A tape feeder's sprocket and ratchet have to turn as one wheel on a fixed 7.95 mm steel shaft, and this hub joins them and is their bearing. Heights count from the boss face at the shaft's foot: the 0.8 mm sprocket is centred at 5.0 mm, the 1.5 mm ratchet starts at 6.2 mm, and a swing lever runs at 7.9 mm; both wheels have 12.00 mm bores, and two 2 mm dowels, 9 mm from the axis, are fixed in the ratchet and reach 4.5 mm below it to line up the sprocket, which is fitted from the boss side. The wheel turns up to 36° five times a second, with up to 25 N from the pawl and 19 N from the tape, for a million cycles between inspections with light grease; 3,000 are needed a year.

The hub sets two wheels at exact heights and must run on steel for a million cycles. Phosphor bronze suits that with light grease. Seats and bore are turned in one chucking, so both wheels run true to the shaft.

- **Bore:** 8.00 mm on the 7.95 mm shaft, 7.75 mm long. Even if both loads add, the pressure is 44 / (8 × 7.75) = 0.7 MPa.
- **Collar:** 15 mm across and 0.8 mm thick. It spaces sprocket and ratchet, and passes inside the dowels with 0.5 mm to spare.
- **Seats:** 12.03 mm, a press fit in the 12.00 mm bores.
- **Lead:** below the sprocket's seat the hub is 11.95 mm. The sprocket slides on loosely, finds the dowels, and only then meets the short cone and the press seat.
- **Ends:** the upper end stands 0.1 mm beyond the ratchet, so the lever can rub only on bronze. Between the boss and the lever's running height, the hub has 0.15 mm of end play.

CAD program (CadQuery, mm):

```python
"""Hub. z = 0 is its lower end, 0.05 mm above the boss face when the wheels are at their stated heights."""

import cadquery as cq

STRIP = 1.5
PLAY, GRIP = 0.05, 0.03                  # off a running shaft; on a pressed one
POCKET_Z = -11.5
HOLE_LINE = POCKET_Z + 5.5
SPROCKET_T = 0.8
SHAFT_D, SHAFT_SEAT, HUB_D = 8, -11, 12
PAWL_Z = -4.8

sprocket_face = HOLE_LINE + SPROCKET_T / 2

bore_r = SHAFT_D / 2
running_r = (HUB_D - PLAY) / 2
pressed_r = (HUB_D + GRIP) / 2
flange_r = 15 / 2

flange_z = sprocket_face - SHAFT_SEAT - 0.05
flange_top = flange_z + PAWL_Z - sprocket_face
top = flange_top + STRIP + 0.1

result = (
    cq.Workplane("XZ")
    .polyline([
        (bore_r, 0),
        (running_r - 0.3, 0),
        (running_r, 0.3),
        (running_r, flange_z - 1.5),
        (pressed_r, flange_z - 1),
        (pressed_r, flange_z),
        (flange_r, flange_z),
        (flange_r, flange_top),
        (pressed_r, flange_top),
        (pressed_r, top - 0.1),
        (pressed_r - 0.1, top),
        (bore_r, top),
    ])
    .close()
    .revolve(360, (0, 0, 0), (0, 1, 0))
)
```
